We need a bearing for the catch that keeps a centrifuge's lid locked. The catch is a 2 mm plate of stainless 304 with an 8 mm hole, and it swings up to 13° beside a fixed steel plate.

Take the fixed plate's face as datum. The bearing stands on it, round a 5.4 mm hole, and an M4 screw through its axis pulls it down hard. A spring washer of 7.6 mm outside diameter sits under the screw's head. The catch must still swing freely with the screw tight, may float at most 0.5 mm along the axis, and must not come off over the screw's head.

A pull on the shut lid loads the bearing sideways with 108 N. It is greased once, at assembly, and works inside the housing at room temperatures up to 40 °C. Each machine has one; we build 3,000 a year.

The screw has to be tight while the catch stays loose, so the bush carries the clamping force itself. Its shank is 2.4 mm long against the catch's 2 mm, which leaves 0.4 mm of float. The 7.6 mm washer is smaller than the 7.8 mm shank, so the force runs straight down the shank and does not bend the head onto the catch.

The shank has 0.2 mm of play in the 8 mm hole. The lid's pull gives a bearing pressure of 108 / (7.8 × 2) = 6.9 MPa, which is light for greased brass. Brass also avoids stainless rubbing on stainless, which tends to gall.

A 14 mm head, 1.5 mm thick, overlaps the hole's edge by 3 mm all round and keeps the catch on. The 4.2 mm bore clears the M4 screw.

The bush is turned from C360 bar, which cuts freely. Shank, head and bore are made in one chucking, so they share an axis.

CAD program (build123d, mm):

```python
"""Pivot bush. Fitted with PTFE grease."""

from build123d import *

BUSH_D = 7.8
BUSH_BORE = 4.2
BUSH_L = 2.4
BUSH_HEAD = (14, 1.5)


def turned(*profile, rounds=()):
    """A solid of revolution from (radius, z) corners; rounds lists (corner number, radius)."""
    with BuildPart() as body:
        with BuildSketch(Plane.XZ) as section:
            Polygon(*profile, align=None)
            for k, radius in rounds:
                fillet(section.vertices().sort_by_distance((*profile[k], 0))[0], radius)
        revolve(axis=Axis.Z)
    return body.part


r, head, top = BUSH_D / 2, BUSH_HEAD[0] / 2, BUSH_L + BUSH_HEAD[1]

result = turned((BUSH_BORE / 2, 0), (r, 0), (r, BUSH_L), (head, BUSH_L), (head, top), (BUSH_BORE / 2, top))
```
